Please design the seal under the lid of a motor's terminal box. Spray and dust must stay out (IP64), and the lid is opened whenever a cable is changed. 3,000 a year.

The joint is a plane that falls 20° toward +x, so measure in plan from the box's centre and stretch sizes along the slope. Both rims are as cast. The box's rim is about 3.1 mm wide (6 on the high side, where the wall is thicker) and 94 across outside; the lid's is 95. A lip on the lid, up to 87.2 across, drops inside.

Only two M4 screws hold the lid, at (43, -43) and (-43, 43). Round each, a 7 mm foot on the lid stands on the box and fixes the gap at 1.25 mm, so the screw holes are open to the weather. There the box's rim widens inward, to at least 6.7 mm from the screw's centre, and the lip stays at least 7.1 from it. The lid is thin and would bend if the seal pushed hard. The box is warm in use.

Two screws on opposite corners cannot press solid rubber all the way round; the free corners would lift. So the seal is soft closed-cell foam, 2 mm thick, squeezed to 1.25. That follows rough cast rims and pushes back gently: at an assumed 0.1 MPa, a little over 100 N in all. The foam is silicone, stuck with silicone adhesive: in a warm box many other foams stay flat once squeezed.

It is cut flat with a steel-rule die. The outside is 94.4 mm in plan, 100.5 along the slope. The opening is 88.2, half a millimetre clear of the lip on each side, so the lip can't drag the foam in. That leaves sides 3.1 mm wide, as wide as the rim where it is narrowest.

At each screw the strip turns inward and passes inside the foot, still 3.1 mm wide, with a 7.4 mm notch open to the corner. Water that runs down a screw therefore stays outside the seal. The gasket is glued to the lid and comes away with it.

The model, in build123d:

```python
"""Lid gasket. It is bonded to the lid, round the lip, and comes off with it.

Drawn flat, with x down the slope; the face at z = 0 meets the box, the other is glued to the lid.
"""

from math import cos, radians
from build123d import *

LID_GASKET_T = 2
BOX_R = 4
SLOPE = 20
LID_W = 95
LID_SCREW_AT = 43
LID_GASKET_OPENING = 88.2
LID_GASKET_NOTCH = 7.4
LID_GASKET_WEB = 3.1
LID_SCREWS = [(LID_SCREW_AT, -LID_SCREW_AT), (-LID_SCREW_AT, LID_SCREW_AT)]
STRETCH = 1 / cos(radians(SLOPE))


def scalloped(width, corner, scallop, blend, stretch=1.0):
    """A rounded square that gives way to the lid's two screws."""
    with BuildSketch() as outline:
        RectangleRounded(width * stretch, width, corner)
        with Locations(*[(x * stretch, y) for x, y in LID_SCREWS]):
            Circle(scallop, mode=Mode.SUBTRACT)
        fillet([v for v in outline.vertices() if v.X * v.Y < 0], blend)
    return outline.sketch


width = LID_W - 0.6
with BuildPart() as gasket:
    with BuildSketch():
        RectangleRounded(width * STRETCH, width, BOX_R)
        add(scalloped(LID_GASKET_OPENING, 2, LID_GASKET_NOTCH / 2 + LID_GASKET_WEB, 2, STRETCH), mode=Mode.SUBTRACT)
        for (x, y), turn in zip(LID_SCREWS, (-45, 135)):  # open to the corner round each foot
            with Locations(Pos(x * STRETCH, y) * Rot(0, 0, turn) * Pos(LID_GASKET_NOTCH, 0)):
                SlotCenterToCenter(2 * LID_GASKET_NOTCH, LID_GASKET_NOTCH, mode=Mode.SUBTRACT)
    extrude(amount=LID_GASKET_T)

result = gasket.part
```
